- Carries a plastic gear inside a gearbox and a track sprocket outside it, on a small indoor robot.
- Datum: the shaft's inner end; all distances in mm along it.
- Bearings: plastic bores of 2.15 mm, from 1.9 to 8.6 and from 17.1 to 23.8 at the shortest.
- Gear: 7.6 long, bore 1.96, between the bearing faces at 8.6 and 17.1. It needs a firm stop at 16.35, toward the sprocket, and the faces must keep some play. It goes on from the inner end.
- Sprocket: bore 1.97, from 31.0 to 42.5, middle at 38.5, pressed on from the outer end.
- Torque 43 mN m at stall, 250 rpm free. A knock can put 20 N across the sprocket's outer face, at 46.0.
- Greased, not sealed.
- 100,000 shafts a year.

The knock sizes this shaft. The sprocket's outer face overhangs the bearing by 46.0 - 23.8 = 22.2 mm, so 20 N makes 444 N mm, and on 2 mm diameter that is 565 MPa. The torque adds only 27 MPa of shear. Soft wire could take a bend from that, so I use a boron bolt steel hardened to about 34 HRC, roughly 1,000 MPa.

The gear needs a stop. A ring or a groove would be another piece or a weak place, so a collar is upset from the wire itself: 3.2 mm across and 0.6 thick, from 16.35 to 16.95. With the 7.6 mm gear it leaves 0.15 mm of play at each bearing face. At this volume heading suits it, and no material is cut away.

Both ends are chamfered to enter the bores. Knurls stand 0.1 mm over the wire's diameter under the gear and the sprocket, since a plain press in plastic would slip; the bearing lengths stay smooth. It is plated against rust.

The part in build123d (millimetres):

```python
"""Output shaft."""

import math
from build123d import *

DRAFT = 1  # walls
RIB_DRAFT = 0.6  # ribs, posts and long bores
SHAFT_D = 2
OUTPUT_Y = (1.5, 44)
COLLAR_Y = 17.85
COLLAR_D = 3.2
COLLAR_T = 0.6
COLLAR_ROUND = 0.15


def lean(height, draft=DRAFT):
    return abs(height) * math.tan(math.radians(draft))


def pegs(spots, d, root, end, draft=RIB_DRAFT, along="z", mode=Mode.ADD):
    """Round posts or holes along z (spots in the plan) or y (spots in the side view): d across at the end, wider toward the root."""
    long, way = abs(end - root), math.copysign(1, end - root)
    planes = [Plane((a, b, root), z_dir=(0, 0, way)) if along == "z" else Plane((a, root, b), z_dir=(0, way, 0)) for a, b in spots]
    add([Solid.make_cone(d / 2 + lean(long, draft), d / 2, long, p) if draft else Solid.make_cylinder(d / 2, long, p) for p in planes], mode=mode)


def rod(d, long, tip=0.2):
    with BuildPart() as pin:
        Cylinder(d / 2, long, align=(Align.CENTER, Align.CENTER, Align.MIN))
        chamfer(pin.edges().filter_by(GeomType.CIRCLE), tip)
    return pin.part


with BuildPart() as shaft:
    add(rod(SHAFT_D, OUTPUT_Y[1] - OUTPUT_Y[0]))  # the knurls stand 0.1 over its diameter; drawn plain
    pegs([(0, 0)], COLLAR_D, COLLAR_Y - OUTPUT_Y[0], COLLAR_Y + COLLAR_T - OUTPUT_Y[0], 0)
    fillet([e for e in shaft.edges().filter_by(GeomType.CIRCLE) if e.radius > COLLAR_D / 2 - 0.01], COLLAR_ROUND)

result = shaft.part
```
